Wanted: the top of a surgical robot's tool carriage. It keeps four spring-loaded drive discs in their pockets and is the face on which a sterile adapter docks.
- Datum: the tool's axis, x forward.
- The carriage's outline runs from x = −76 to 15 and y = ±36, with corners of 20 mm radius in front and 13 behind. The tool's shaft runs in a 20 mm notch, open to the front.
- The discs stand at x = −24 and −56, y = ±19. Their 12 mm heads pass through; their 15 mm flanges must not. Each pushes up with up to 5 N, on this part or on the docked adapter.
- Two 5 mm pegs of the adapter enter at x = −24 and −54, y = 0, up to 2.5 mm deep.
- The adapter's latches hook 0.5 mm under the long edges, 3.1 mm below the top.
- The block below has M3 threads at x = −40, y = ±26. Nothing may stand above the top face.
- 160 a year.

A flat plate does all of this. The latches set its thickness: they catch 3.1 mm down, so 3 mm leaves them 0.1 mm of play. Aluminium 6061-T6 keeps that edge sharp through many adapter changes, and anodising protects it against wear and disinfectant.

The outline is laser-cut with the notch, which ends in a half round about the tool's axis. Four 12.6 mm holes clear the discs' heads by 0.3 mm all round and hold back their flanges by 1.2 mm.

The front peg gets a plain round hole of 5.2 mm, which places the adapter to within 0.1 mm. The rear one, at x = −54, gets a slot along x, 5.2 mm wide and 6 mm long, which keeps the adapter from turning. Two round holes would only take pegs whose distance is true to 0.2 mm, and on an adapter of sintered nylon it can be 0.3 mm out, so some adapters wouldn't go on. With the slot, it may be 0.6 mm out.

The springs lift with no more than 20 N together, directly or through the latches, which is little for two M3 screws. They are countersunk, because the adapter has to sit flat.

CAD program (FreeCAD, mm):

```python
"""Carriage lid. It keeps the sprung discs in their pockets."""

import math
import FreeCAD as App
import Part
from FreeCAD import Vector


def both(half):
    return (-half, half)


LID = 3
CARRIAGE_BACK, CARRIAGE_FRONT, CARRIAGE_HALF = -76, 15, 36
CARRIAGE_CORNERS = (20, 13)
CARRIAGE_NOTCH = 20
DISCS = [(u, y) for u in (-24, -56) for y in (-19, 19)]
CLEAR = {2: 2.4, 2.5: 2.9, 3: 3.4, 4: 4.5, 5: 5.5, 6: 6.6, 8: 9, 10: 11, 12: 13.5}
DOWN = Vector(0, 0, -1)
OVER = 0.5  # the cutters stand out this much at both ends


def plain(at, d, depth):
    return Part.makeCylinder(d / 2, depth + 2 * OVER, at - DOWN * OVER, DOWN)


def sunk(at, m, depth):
    """For an ISO 10642 head."""
    d, sink = CLEAR[m], round(2.24 * m + 0.05, 2)
    deep = (sink - d) / 2
    head = Part.makeCone(sink / 2 + OVER, d / 2, deep + OVER, at - DOWN * OVER, DOWN)
    shank = Part.makeCylinder(d / 2, depth + OVER - deep, at + DOWN * deep, DOWN)
    return head.fuse(shank)


def outline(corners):
    """A face through corners (x, y, radius), counter-clockwise."""
    pts = [Vector(x, y, 0) for x, y, _ in corners]
    arcs = []
    for a, b, c, (_, _, r) in zip(pts[-1:] + pts, pts, pts[1:] + pts[:1], corners):
        u, v = (a - b).normalize(), (c - b).normalize()
        half = u.getAngle(v) / 2
        t = r / math.tan(half)
        middle = b + (u + v).normalize() * (r / math.sin(half) - r)
        arcs.append((b + u * t, middle, b + v * t))
    edges = []
    for arc, following in zip(arcs, arcs[1:] + arcs[:1]):
        edges.append(Part.Arc(*arc).toShape())
        edges.append(Part.LineSegment(arc[2], following[0]).toShape())
    return Part.Face(Part.Wire(edges))


def slot(x, y, length, wide):
    """A face along X, with this length between the centres of its ends."""
    r = wide / 2
    x0, x1 = x - length / 2, x + length / 2
    return Part.Face(Part.Wire([
        Part.LineSegment(Vector(x0, y - r, 0), Vector(x1, y - r, 0)).toShape(),
        Part.Arc(Vector(x1, y - r, 0), Vector(x1 + r, y, 0), Vector(x1, y + r, 0)).toShape(),
        Part.LineSegment(Vector(x1, y + r, 0), Vector(x0, y + r, 0)).toShape(),
        Part.Arc(Vector(x0, y + r, 0), Vector(x0 - r, y, 0), Vector(x0, y - r, 0)).toShape(),
    ]))


def oblong(x, half, r, r_rear):
    return [(x[0], -half, r_rear), (x[1], -half, r), (x[1], half, r), (x[0], half, r_rear)]


CARRIAGE_PLAN = oblong((CARRIAGE_BACK, CARRIAGE_FRONT), CARRIAGE_HALF, *CARRIAGE_CORNERS)
LID_SCREWS, ADAPTER_PEGS = [(-40, y) for y in both(26)], [(-24, 0), (-54, 0)]
PEG_D = 5
PEG_PLAY = 0.2
PEG_SLOT = 0.8  # the second peg's slot is this much longer than wide
DRIVER_D = 12  # the sprung disc on a motor's shaft, which the tool holds 1 off the lid
CARRIAGE_LID_HOLES = [
    *(sunk(Vector(u, y, 0), 3, LID) for u, y in LID_SCREWS),
    *(plain(Vector(u, y, 0), DRIVER_D + 0.6, LID) for u, y in DISCS),
]


def rise(plan, z):
    return plan.translated(Vector(0, 0, z[0])).extrude(Vector(0, 0, z[1] - z[0]))


def notch_plan(wide):
    return slot(CARRIAGE_FRONT, 0, 2 * CARRIAGE_FRONT, wide)


def peg_seats(spots, d):
    """For two sintered pegs in a row along X: a round hole locates the first, and a slot clocks the second and takes up the scatter of their distance."""
    circle = Part.Circle(Vector(*spots[0], 0), Vector(0, 0, 1), (d + PEG_PLAY) / 2)
    return [Part.Face(Part.Wire([circle.toShape()])), slot(*spots[1], PEG_SLOT, d + PEG_PLAY)]


lid = rise(outline(CARRIAGE_PLAN), (-LID, 0))
# The tool's shaft runs outside the carriage, in a notch that is open to the front.
lid = lid.cut(rise(notch_plan(CARRIAGE_NOTCH), (-LID - OVER, OVER)))
for seat in peg_seats(ADAPTER_PEGS, PEG_D):
    lid = lid.cut(rise(seat, (-LID - OVER, OVER)))
for hole in CARRIAGE_LID_HOLES:
    lid = lid.cut(hole)

result = lid.removeSplitter()
Part.show(result)
```
